- Two per motor, 3,000 a year. Each holds a live brass brush tube in an aluminium motor end and insulates it: 28 V, 2.1 A, near 75 °C by estimate.
- Datum: the flat seat in the motor end, plus outward.
- Motor end: pocket 14.2 mm wide and 14.6 mm long, with 3.1 mm corners at its rear end. The motor end is round, 38 mm across, so the pocket is 1.4 mm deep on its centre line and runs out to nothing at its sides. A 9 mm hole through its floor, 7.1 mm from the rear end and 1.24 mm off the centre line, opens into the motor; its mouth has a 0.3 mm chamfer. The holder is glued in.
- Brush tube: 6.6 mm diameter and 12 mm long below its collar, on the hole's axis, and knurled under the collar where the holder grips it. Its collar, 7.4 mm across, lies from 1.4 to 2.7 mm above the datum. From 2.1 mm below the datum it has a flat, 2.8 mm from its axis, which must set the brush's direction. The flat faces along the motor's axis: seen from outside with the flat to the right, the hole lies above the pocket's centre line.
- A rubber cap closes the top. Its rim is 12 mm square, 0.8 mm thick and 1.2 mm deep, with a bead 0.3 mm proud all round that grips the recess, and it must not touch the collar.

Live brass inside aluminium at 75 °C calls for an insulator that keeps its shape and does not feed a fire: glass-filled PBT of class V0. With 3,000 a year and an offset bore with a flat, moulding is the sensible process.

A 14 mm square flange lies on the seat. The pocket's sides run out to nothing and can't keep the piece from turning. The rear end, 0.1 mm behind the flange, still lets it turn by up to 4.4°, so it must be set parallel to that end before the glue hardens. Its shank is 8.8 mm across, reaches 4.6 mm below the seat and leaves 1.1 mm of plastic round the tube. The bore is 0.03 mm tight for a press fit.

Below a ledge the bore has a flat to match the tube's, which fixes the brush's angle. The mould's two core pins meet at that ledge.

The flange is 2.9 mm high with a 12 mm square recess, 1.5 mm deep, for the cap. The tube's collar sits on the recess floor and stays 0.2 mm below the top. Beside the collar a cap rim 0.8 mm thick has 0.26 mm of room, but its squeezed bead can push it in by up to 0.3 mm, so it can touch. The cap's designer is therefore asked for a rim of 0.6 mm, thinned from the inside, which leaves 0.16 mm. The rim stays 12 mm square outside, so the recess suits it unchanged. The mould parts under the flange; flange and shank have draft.

The model, in FreeCAD:

```python
"""Brush holder."""

import math
import FreeCAD as App
import Part
from FreeCAD import Vector

EDGE = 0.3  # lead-in and edge chamfer
TIGHT = 0.03  # interference of a press fit
MOULD_PLAY = 0.1  # a side, round a moulding
COMMUTATOR_D = 11
BRUSH_ANGLES = (68, 222)
CAP_W = 14
CAP_R = 3
HOLDER_TOP_R = 20.5
SEAT_R = 17.6
BRUSH_LEAD = (180 - BRUSH_ANGLES[1] + BRUSH_ANGLES[0]) / 2
BRUSH_SHIFT = round(COMMUTATOR_D / 2 * math.sin(math.radians(BRUSH_LEAD)), 2)  # puts the two contacts opposite each other
RECESS_W = 12
RECESS_DEPTH = 1.5
SHANK_D, SHANK_L = 9, 4.6
TUBE_D = 6.6
TUBE_FLAT_R = 2.8
TUBE_FLAT_FROM = -3.5
TUBE_R = HOLDER_TOP_R - RECESS_DEPTH
DRAFT = 1
ROOT_R = 0.3
HOLDER_T = HOLDER_TOP_R - SEAT_R
HOLDER_LEDGE = TUBE_R - SEAT_R + TUBE_FLAT_FROM - EDGE
RECESS_R = CAP_R - (CAP_W - RECESS_W) / 2


def rounded_square(width, radius, z):
    c = width / 2 - radius
    corners = ((c, c, 0), (-c, c, 90), (-c, -c, 180), (c, -c, 270))
    arcs = [Part.makeCircle(radius, Vector(x, y, z), Vector(0, 0, 1), a, a + 90) for x, y, a in corners]
    edges = []
    for arc, following in zip(arcs, arcs[1:] + arcs[:1]):
        edges += [arc, Part.makeLine(arc.Vertexes[-1].Point, following.Vertexes[0].Point)]
    return Part.Wire(edges)


def recess_outline(beyond, z):
    return Part.Face(rounded_square(RECESS_W + 2 * beyond, RECESS_R + beyond, z))


def tube_bore():
    """Round above, with a flat below for the tube's."""
    bore = Part.makeCylinder((TUBE_D - TIGHT) / 2, SHANK_L + HOLDER_T, Vector(0, BRUSH_SHIFT, -SHANK_L))
    flat = Part.makeBox(TUBE_D, TUBE_D, SHANK_L, Vector(TUBE_FLAT_R, BRUSH_SHIFT - TUBE_D / 2, HOLDER_LEDGE - SHANK_L))
    return bore.cut(flat)


inset = HOLDER_T * math.tan(math.radians(DRAFT))
holder = Part.makeLoft(
    [rounded_square(CAP_W, CAP_R, 0), rounded_square(CAP_W - 2 * inset, CAP_R - inset, HOLDER_T)], True, True
)
holder = holder.makeChamfer(EDGE, [e for e in holder.Edges if e.CenterOfMass.z > HOLDER_T - 0.01])
holder = holder.cut(recess_outline(0, HOLDER_T).extrude(Vector(0, 0, -RECESS_DEPTH)))

shank_r = SHANK_D / 2 - MOULD_PLAY
shank = Part.makeCone(
    shank_r,
    shank_r - SHANK_L * math.tan(math.radians(DRAFT / 2)),
    SHANK_L,
    Vector(0, BRUSH_SHIFT, 0),
    Vector(0, 0, -1),
)
holder = holder.fuse(shank).removeSplitter()

root = [e for e in holder.Edges if isinstance(e.Curve, Part.Circle) and abs(e.Curve.Radius - shank_r) < 0.001]
holder = holder.makeFillet(ROOT_R, root)
floor = [e for e in holder.Edges if abs(e.CenterOfMass.z - (HOLDER_T - RECESS_DEPTH)) < 0.01]
holder = holder.makeFillet(ROOT_R, floor)
holder = holder.cut(tube_bore())

result = holder
Part.show(result)
```
